Inside a robot's elbow nine thin lines come out of a loop and go straight into the hollow forearm axis, J4. Something has to grip them between the two, so that neither movement disturbs the other.
- Coordinates: the elbow joint's axis is x = z = 0; J4 runs along x at y = 0, z = 25; mm.
- Mounting: the casting's rear face, x = 62, with M3 threads at y = ±6.5, z = 52.5.
- The lines run along J4 and reach up to z = 31.7. They are to be held with cable ties near x = 25.
- A rear cover closes over the mounting. Its hollow, round J4, narrows from R35.4 at x = 62.8 to R32 at x = 69.
- J4 twists the lines by ±170°.
- 400 a year, for a dry enclosed space.

The lines must be held 37 mm ahead of the only face that I can screw to. So the part is an angle: a short upright leg on the rear face and a long shelf that reaches forward above the lines to x = 18.

It is 2 mm galvanised DX51D, laser-cut and bent once. The shelf's underside lies at z = 32, just over the lines, so the ties pull them up against it without a kink. Two Ø3.4 holes at x = 25, y = ±8.5 take the ties.

The cover sets the width and height. At 26 mm wide and with the top at z = 56.5, the upper corners lie 34.1 mm from J4, where the hollow still has about 34.7. M3 cap heads end at x = 67 and fit too. The holes for the screws are Ø3.4, with 2.3 mm of sheet left above them.

CAD program (build123d, mm):

```python
"""Elbow tie bracket. The harness is tied under it, between its loop from the elbow joint and its straight run through J4."""

import math
from typing import NamedTuple
from build123d import *

LEAD_IN = 0.5
ELBOW_REAR = 62
PITCH = {2.5: 0.45, 3: 0.5, 4: 0.7, 5: 0.8, 6: 1, 7: 1, 8: 1.25, 12: 1}  # M12 is fine
CLEAR = {2.5: 2.9, 3: 3.4, 4: 4.5, 5: 5.5, 6: 6.6, 8: 9}
DOWEL_FLOAT = 1  # a dowel's slot is this much longer than it is wide; this part has none
SHELF_THICK = 2
ELBOW_TIE, ELBOW_TIE_SCREWS, ELBOW_TIE_HOLES = (18, 33, 13, 56.5), [(-6.5, 52.5), (6.5, 52.5)], [(25, -8.5), (25, 8.5)]  # x of the shelf's end, z of the shelf's middle line, half width, top of the leg


def polar(r, angle):
    return r * math.cos(math.radians(angle)), r * math.sin(math.radians(angle))


def side(y):
    """The x-z plane at y."""
    return Plane.XZ.offset(-y)


def section(*points):
    """A half section (radius, z), to be revolved about z."""
    return Face(Wire.make_polygon([(r, 0, z) for r, z in points]))


def wrap(circles, inset=0):
    """The arcs (start, middle, end, radius) of an outline; straight tangents join them."""
    circles = [(Vector(x, y), r - inset) for x, y, r in circles]
    normals = []
    for (a, ra), (b, rb) in zip(circles, circles[1:] + circles[:1]):
        normals.append(math.degrees(math.atan2((b - a).Y, (b - a).X) - math.acos((ra - rb) / (b - a).length)))
    arcs = []
    for (centre, r), first, last in zip(circles, normals[-1:] + normals, normals):
        sweep = (last - first) % 360 if r > 0 else -((first - last) % 360)
        arcs.append((*(centre + Vector(polar(r, first + sweep * k)) for k in (0, 0.5, 1)), r))
    return arcs


def outline(circles, inset=0, plane=Plane.XY):
    arcs, edges = wrap(circles, inset), []
    for (start, middle, end, _), following in zip(arcs, arcs[1:] + arcs[:1]):
        edges += [Edge.make_three_point_arc(start, middle, end), Edge.make_line(end, following[0])]
    return plane * Face(Wire(edges))


class Cut(NamedTuple):
    """Holes of one size. kind: drill, tap, ream, sink (90 degrees), spot (flat floor), slot (for a dowel, along x) or bore (a fit, with a lead-in). Each place's z points out of the metal."""
    kind: str
    places: list
    d: float
    depth: float
    name: str
    above: float = 0  # the cutter also clears so far above the place


def frame(origin, z_dir, x_dir=(1, 0, 0)):
    return Location(Plane(origin, x_dir=x_dir, z_dir=z_dir))


FLIP = Rot(180, 0, 0)


def on(base, points, z=0, flip=False):
    return [base * Pos(x, y, z) * (FLIP if flip else Location()) for x, y in points]


def axial(x, points, way=1):
    """Places (y, z) on a face across x."""
    return [frame((x, y, z), (way, 0, 0), (0, 1, 0)) for y, z in points]


def level(z, points, flip=False):
    return on(Location(), points, z, flip)


def pilot_hole(cut):
    """Diameter and depth of the drill that goes first."""
    if cut.kind == "tap":
        return round(cut.d - PITCH[cut.d], 1), cut.depth + 3 * PITCH[cut.d]
    return (round(cut.d - 0.2, 1), cut.depth + 1) if cut.kind == "ream" else (cut.d, cut.depth)


def slot_floor(cut):
    return outline([(sign * DOWEL_FLOAT / 2, 0, cut.d / 2) for sign in (-1, 1)], 0, Plane.XY.offset(-cut.depth))


def cutter(cut):
    r, top = cut.d / 2, cut.above + 0.01 * (cut.kind != "bore")
    if cut.kind == "slot":
        return Solid.extrude(slot_floor(cut), (0, 0, cut.depth + top))
    if cut.kind == "spot":
        points = [(r, top), (r, -cut.depth), (0, -cut.depth)]
    elif cut.kind == "sink":
        points = [(r + top, top), (0, -r)]
    elif cut.kind == "bore":
        points = [(r + LEAD_IN + 0.1, 0.1), (r, -LEAD_IN), (r, -cut.depth), (0, -cut.depth)]
    else:
        d, depth = pilot_hole(cut)
        points = [(r, top), (r, -cut.depth), *([(d / 2, -cut.depth), (d / 2, -depth)] if d < cut.d else []), (0, -depth - 0.3 * d)]
    return Solid.revolve(section((0, points[0][1]), *points), 360, Axis.Z)


def machine(cuts):
    """Takes the features out of the part that is being built."""
    for large in (True, False):
        tools = [place * cutter(cut) for cut in cuts if (cut.d > 25) == large for place in cut.places]
        if tools:
            add(tools, mode=Mode.SUBTRACT)


def bent_strip(path, thick, y0, y1):
    """Sheet along a middle line (x, z), bent at one thickness inside."""
    with BuildPart() as strip:
        with BuildSketch(side(y1)):
            with BuildLine():
                FilletPolyline(*path, radius=1.5 * thick)
            trace(line_width=thick)
        extrude(amount=y1 - y0)
    return strip.part


def elbow_tie_path():
    (end, z, _, top), x = ELBOW_TIE, ELBOW_REAR + SHELF_THICK / 2
    return [(end, z), (x, z), (x, top)]


_, z, half, _ = ELBOW_TIE
with BuildPart() as bracket:
    add(bent_strip(elbow_tie_path(), SHELF_THICK, -half, half))
    machine([Cut("drill", axial(ELBOW_REAR + SHELF_THICK, ELBOW_TIE_SCREWS), CLEAR[3], SHELF_THICK, "screws"),
             Cut("drill", level(z + SHELF_THICK / 2, ELBOW_TIE_HOLES), CLEAR[3], SHELF_THICK, "ties")])

result = bracket.part
```
